Design the piece that joins a hip drive's output to the pelvis of a moving figure; two are needed a year.

Datum is the output's face and axis. On that face stand a 26 mm spigot, 2 mm high, and two 5 mm dowels, 8 mm high, on a 36 mm circle, above and below the axis. Six M4 threads share the circle, the first level with the axis. A sensor on the axis, on a board of 22 x 12 mm with corners rounded to 5 mm that comes out through this piece, has a thin lead that must leave downward.

Two pelvis plates lie against this piece, in front and behind, 60 mm apart. Each brings three M5 screws, 7 mm from the output's face, at 23 mm above the axis and 16 and 35 mm below. A unit of 76 mm diameter fills the pelvis; its axis is 55 mm from the output's face. A ring on the rear plate, 81.4 mm in diameter and 5 mm deep, surrounds its end.

The drive's brake can put 80 N m through the joint.

The dowels decide the material. At 80 N m each carries 80/0.036 = 2,200 N, and over 5 x 8 mm that is 56 MPa on the hole's wall. Printed nylon would give way; 6061-T6 is far from it.

Flat bar, 60 x 15 mm, is sawn to 72 mm and milled on one face to 14 mm. Its width stays as it is, since the plates bear on its edges. The 14 mm is 10 mm under the M4 heads plus 4 mm to sink them, and it stays clear of the unit in the pelvis, which leaves 17, and by 0.3 mm of the ring round it, which leaves 55 - 81.4/2 = 14.3. A bar left at 15 mm would not go in. It also puts the M5 threads in the middle of the edge, with 4.5 mm of metal on each side. They are 10 mm deep.

A 24 mm hole lets the sensor out, whose board is 22.2 mm across its rounded corners, and a groove 6 mm wide and 4 mm deep takes its lead down the inner face.

The model, in FreeCAD:

```python
"""Hip yoke. Bolted on a hip's carrier, whose face is z = 0; y runs up the spine."""

import math
import FreeCAD as App
import Part
from FreeCAD import Vector

LEAD = 0.5  # lead-in chamfer
SLIP = 0.3  # on the diameter, round the output's spigot; the dowels place the piece
DOWEL_PLAY = 0.03
CLEAR = {2: 2.4, 2.5: 2.9, 3: 3.4, 4: 4.5, 5: 5.5, 6: 6.6, 8: 9}
HEAD = {2: 3.8, 2.5: 4.5, 3: 5.5, 4: 7, 5: 8.5, 6: 10, 8: 13}
PITCH = {2: 0.4, 2.5: 0.45, 3: 0.5, 4: 0.7, 5: 0.8, 6: 1, 8: 1.25}
TAP_DRILL = {2: 1.6, 4: 3.3, 5: 4.2, 6: 5}

XY = App.Placement()
YZ = App.Placement(Vector(0, 0, 0), App.Rotation(Vector(1, 1, 1), 120))  # x along y, y along z, normal +x


def circle(count, d, start=0):
    """Points spread evenly on a circle of diameter d."""
    angles = [math.radians(start + k * 360 / count) for k in range(count)]
    return [(d / 2 * math.cos(a), d / 2 * math.sin(a)) for a in angles]


def grid(xs, ys):
    return [(x, y) for x in xs for y in ys]


CENTRE = [(0, 0)]
OUT_SCREWS, OUT_PILOT = circle(6, 36), 26
OUT_DOWELS = circle(2, 36, 90)
OUT_DOWEL_D = 5
YOKE_TAP = 10
ENCODER_SIZE = (22, 12)
YOKE_T, YOKE_HALF, YOKE_Z, YOKE_SCREW_SEAT, YOKE_GROOVE = 14, 30, (-42, 30), -10, (6, 4)
YOKE_SCREWS = (-35, -16, 23)


def oblong(x0, x1, y0, y1, z0, z1):
    return Part.makeBox(x1 - x0, y1 - y0, z1 - z0, Vector(x0, y0, z0))


def holes(d, z0, z1, at=CENTRE, on=XY):
    return [
        Part.makeCylinder(d / 2, abs(z1 - z0), Vector(x, y, min(z0, z1))).transformed(on.toMatrix())
        for x, y in at
    ]


def seat(d, mouth, floor):
    """A bore with a lead-in at its mouth."""
    lead_in = Part.makeCone(d / 2 + LEAD, d / 2, LEAD, Vector(0, 0, mouth), Vector(0, 0, -1))
    return [lead_in] + holes(d, mouth, floor)


def screw_holes(size, top, head, bottom, at):
    """Clearance holes from the head's seat to the bottom, counterbored from the top."""
    return holes(CLEAR[size], head, bottom, at) + holes(HEAD[size] + 0.8, top, head, at)


def threaded(size, face, end, at, on=XY):
    """A blind thread in metal; its drill goes two pitches deeper."""
    drill_end = end + math.copysign(2 * PITCH[size], end - face)
    return holes(size, face, end, at, on) + holes(TAP_DRILL[size], face, drill_end, at, on)


def output_face(top, head):
    """What bolts on a carrier, whose face is at 0: pilot bore, two dowels and six screws."""
    cuts = seat(OUT_PILOT + SLIP, 0, -2.5)
    cuts += holes(ENCODER_SIZE[0] + 2, 0, top)  # the encoder board comes out through it
    cuts += holes(OUT_DOWEL_D + DOWEL_PLAY, 0, top, OUT_DOWELS)
    cuts += screw_holes(4, top, head, 0, OUT_SCREWS)
    return cuts


yoke = oblong(-YOKE_HALF, YOKE_HALF, *YOKE_Z, -YOKE_T, 0)
cuts = output_face(-YOKE_T, YOKE_SCREW_SEAT)
for side in (-1, 1):
    cuts += threaded(5, side * YOKE_HALF, side * (YOKE_HALF - YOKE_TAP), grid(YOKE_SCREWS, (-YOKE_T / 2,)), YZ)
cuts.append(oblong(-YOKE_GROOVE[0] / 2, YOKE_GROOVE[0] / 2, YOKE_Z[0], 0, -YOKE_T, YOKE_GROOVE[1] - YOKE_T))  # the encoder's lead

result = yoke.cut(cuts).removeSplitter()
Part.show(result)
```
